Under a robot vacuum, a removable frame keeps the brush roller in. Coordinates in mm from the body's centre on the floor: x to the tail, y to the right.

- Opening in the robot's floor: x = 14.25 to 62.75, y = -92.5 to 79.4. The floor is z = 12 to 15. Behind the opening a wall has ledges facing up at z = 15, in pairs 16.5 apart about y = -56 and y = 44.
- Roller: 40 in diameter, 142 long, axis x = 37, z = 19, middle y = -6. A 12 mm square bearing block at its left end, y = -86.3 to -80.3, must be held up.
- A rubber wiper, 147 long, lies on the frame behind the roller from x = 57.3. Its blade leans 20°, foot forward. A clamp bar holds it, with 2 mm screws from below at x = 60, y = -77, -30, 18 and 65. Its bosses round these screws reach back to x = 62.25 at z = 16.5, where the wall behind the opening stands at x = 62.85.
- A mop tank covers everything behind x = 58.5 below z = 9.5.

A jam pushes 10 N along x. The user removes the frame without tools, with the tank off. Yearly need: 100,000.

Removal by thumb means that the latches should be part of the frame, so I mould it in ABS, which bends well enough for that. The plate is 2.2 mm thick, from z = 9.8 to 12, and clears the tank.

Two tongues at the front hook over the robot's floor. The frame then swings up, and two latches click over the ledges. Each latch tongue is 20 mm wide, 1.1 mm thick and 15 mm long, hung from a bar on two posts so that its free end lies at the thumb. The barbs hold by about 0.6 mm. To free them the tip moves 1.2 mm. On a rigid root that would take about 5.5 N, but the two posts, each 6 mm wide and 1.1 to 1.4 mm thick, bend even more than the tongue, so it takes 2.5 N at most. This strains the tongue's root by 0.4 % and the tops of the posts by 0.6 %. The ends of the bar, 1.8 mm high, twist and are strained more; samples must show that they stand repeated release.

The mouth is 148 mm long, and its rear face leans 20° to back the wiper. Four countersunk holes take the clamp's screws. A cradle with an end wall carries the roller's bearing block.

The latches are too soft to hold a jam's 10 N toward the tail. The frame slides back 0.6 mm, until the clamp's bosses meet the wall. The front tongues hook over the floor by 0.95 mm, so 0.35 mm of that is left.

The notches for the latches leave only 2.3 mm of the rear rail at its top, its weakest place.

The model, in FreeCAD:

```python
"""Roller frame."""

import math
import FreeCAD as App
import Part
from FreeCAD import Vector

SIDES = (-1, 1)  # left, right
FINE = 0.5
UNDER_Z = 12
FLOOR = 3  # the chassis carries all the drives
FLOOR_Z = UNDER_Z + FLOOR
ROLLER_X = 37
ROLLER_D = 40
ROLLER_Y = -6
BITE = 1  # the bristles are so much longer than the way to the floor
ROLLER_Z = ROLLER_D / 2 - BITE
FRAME_X0, FRAME_X1, FRAME_Y0, FRAME_Y1, FRAME_Z = 14.4, 62.6, -92.4, 79, 9.8
MOUTH_X0, MOUTH_X1, MOUTH_L, SCRAPER_LEAN = 18.6, 57.3, 148, 20
TONGUES = (-50, 38)
CATCHES = [ROLLER_Y + s * 50 for s in SIDES]
CATCH_W, CATCH_X, CATCH_ROOT, CATCH_Z, BARB_X, BARB_W = 20, 59.7, 24.8, 15, 63.45, 3.5  # thumb latches of the frame
CLAMP_SCREWS = [(60, ROLLER_Y + y) for y in (-71, -24, 24, 71)]


def block(x0, x1, y0, y1, z0, z1, lean=FINE):
    """A rectangle, true at z0 and extruded to z1; its sides lean in by the draft on the way."""
    d = abs(z1 - z0) * math.tan(math.radians(lean))
    wires = []
    for z, i in ((z0, 0), (z1, d)):
        corners = [(x0 + i, y0 + i), (x1 - i, y0 + i), (x1 - i, y1 - i), (x0 + i, y1 - i), (x0 + i, y0 + i)]
        wires.append(Part.makePolygon([Vector(x, y, z) for x, y in corners]))
    return Part.makeLoft(wires, True, True)


def along_y(outline, y0, y1):
    """An outline of (x, z), extruded from y0 to y1."""
    points = [Vector(x, y0, z) for x, z in outline]
    return Part.Face(Part.makePolygon(points + points[:1])).extrude(Vector(0, y1 - y0, 0))


def barb_places():
    """The middles of the four barbs of the roller frame, along y."""
    return [y + s * (CATCH_W - BARB_W) / 2 for y in CATCHES for s in SIDES]


def countersink(x, y, z):
    """The hole for a countersunk screw whose head lies at z and whose shank runs up."""
    head = Part.makeCylinder(2, 1.1, Vector(x, y, z - 1))
    cone = Part.makeCone(2, 1.1, 0.9, Vector(x, y, z + 0.1))
    shank = Part.makeCylinder(1.1, 3, Vector(x, y, z + 1))
    return head.fuse([cone, shank])


CAP = 12
CAP_Y = -80.3
CAP_L = 6
CATCH_T, CATCH_POST, CATCH_SLOT, CATCH_TOP = 1.1, 6, 1.2, CATCH_ROOT + 1.8


def catch_back(z):
    """The rear face of a latch's tongue, which hangs from a bar on two posts."""
    return FRAME_X1 - (FRAME_X1 - CATCH_X - CATCH_T - 0.1) * (z - FRAME_Z) / (CATCH_ROOT - FRAME_Z)


def catch_windows():
    """The notch in the frame for each tongue, and the room before and beside the tongue."""
    room = [(CATCH_X - 0.06, FRAME_Z - 1), (FRAME_X1 + 1, FRAME_Z - 1), (FRAME_X1 + 1, UNDER_Z),
            (catch_back(UNDER_Z) - 0.1, UNDER_Z), (catch_back(CATCH_ROOT), CATCH_ROOT), (CATCH_X - 0.06, CATCH_ROOT)]
    half = CATCH_W / 2 + CATCH_SLOT
    return [along_y(room, y - 15, y + 15).common(block(0, 70, y - half, y + half, CATCH_ROOT, 5, -FINE)) for y in CATCHES]


def frame_mouth():
    lean = math.tan(math.radians(SCRAPER_LEAN))
    section = [(MOUTH_X0 - 1.5, UNDER_Z + 1), (MOUTH_X0 + 0.8, UNDER_Z - 4),
               (MOUTH_X1 - 4 * lean, UNDER_Z - 4), (MOUTH_X1 + lean, UNDER_Z + 1)]
    return along_y(section, ROLLER_Y - MOUTH_L / 2, ROLLER_Y + MOUTH_L / 2)


part = along_y([(FRAME_X0, UNDER_Z), (FRAME_X0 + 0.1, 10.8), (MOUTH_X0, FRAME_Z), (FRAME_X1 - 0.1, FRAME_Z), (FRAME_X1, UNDER_Z)],
               FRAME_Y0, FRAME_Y1)
part = part.cut(frame_mouth())

# tongues at the front, cradle of the roller's cap
tongue = [(FRAME_X0, UNDER_Z), (FRAME_X0 + 1.9, UNDER_Z), (FRAME_X0 + 1.8, 16.7), (FRAME_X0 - 1.15, 16.7),
          (FRAME_X0 - 1.2, FLOOR_Z + 0.4), (FRAME_X0 - 0.05, FLOOR_Z + 0.05)]
tongues = [along_y(tongue, y - 6, y + 6).common(block(0, 70, y - 5, y + 5, UNDER_Z, 30)) for y in TONGUES]
cradle = [block(ROLLER_X - 4, ROLLER_X + 4, CAP_Y - CAP_L, CAP_Y - 1, 11, ROLLER_Z - CAP / 2 - 0.05),
          block(ROLLER_X - 4, ROLLER_X + 4, CAP_Y - CAP_L - 2, CAP_Y - CAP_L - 0.05, 11, ROLLER_Z + 2)]
part = part.fuse(tongues + cradle).removeSplitter()

# two latches at the rear: with the tank off, a thumb pushes each tongue forward between the ledges, with 2.5 N at most
reach = CATCH_W / 2 + CATCH_SLOT + CATCH_POST
gate = [(CATCH_X - 0.05, UNDER_Z), (CATCH_X + CATCH_T + 0.22, UNDER_Z), (catch_back(CATCH_ROOT), CATCH_ROOT),
        (CATCH_X + 0.8, CATCH_TOP), (CATCH_X + 0.1, CATCH_TOP)]
gates = [along_y(gate, y - 20, y + 20).common(block(0, 70, y - reach, y + reach, UNDER_Z, 30)) for y in CATCHES]
part = part.fuse(gates).removeSplitter()
part = part.cut(catch_windows() + [countersink(x, y, FRAME_Z) for x, y in CLAMP_SCREWS])

tab = [(catch_back(z) - t, z) for z, t in ((FRAME_Z, CATCH_T), (FRAME_Z, 0), (CATCH_ROOT, 0), (CATCH_ROOT, CATCH_T))]
barb = [(FRAME_X1 - 0.6, FRAME_Z), (FRAME_X1 - 0.02, FRAME_Z), (FRAME_X1 + 0.03, CATCH_Z + 0.05), (BARB_X, CATCH_Z + 0.05),
        (BARB_X - 0.05, CATCH_Z + 0.7), (catch_back(CATCH_Z + 5) - 0.3, CATCH_Z + 5)]
tabs = [along_y(tab, y - 15, y + 15).common(block(0, 70, y - CATCH_W / 2 - 0.2, y + CATCH_W / 2 + 0.2, CATCH_ROOT, 5))
        for y in CATCHES]
barbs = [along_y(barb, y - BARB_W / 2, y + BARB_W / 2) for y in barb_places()]
part = part.fuse(tabs + barbs).removeSplitter()

result = part
Part.show(result)
```
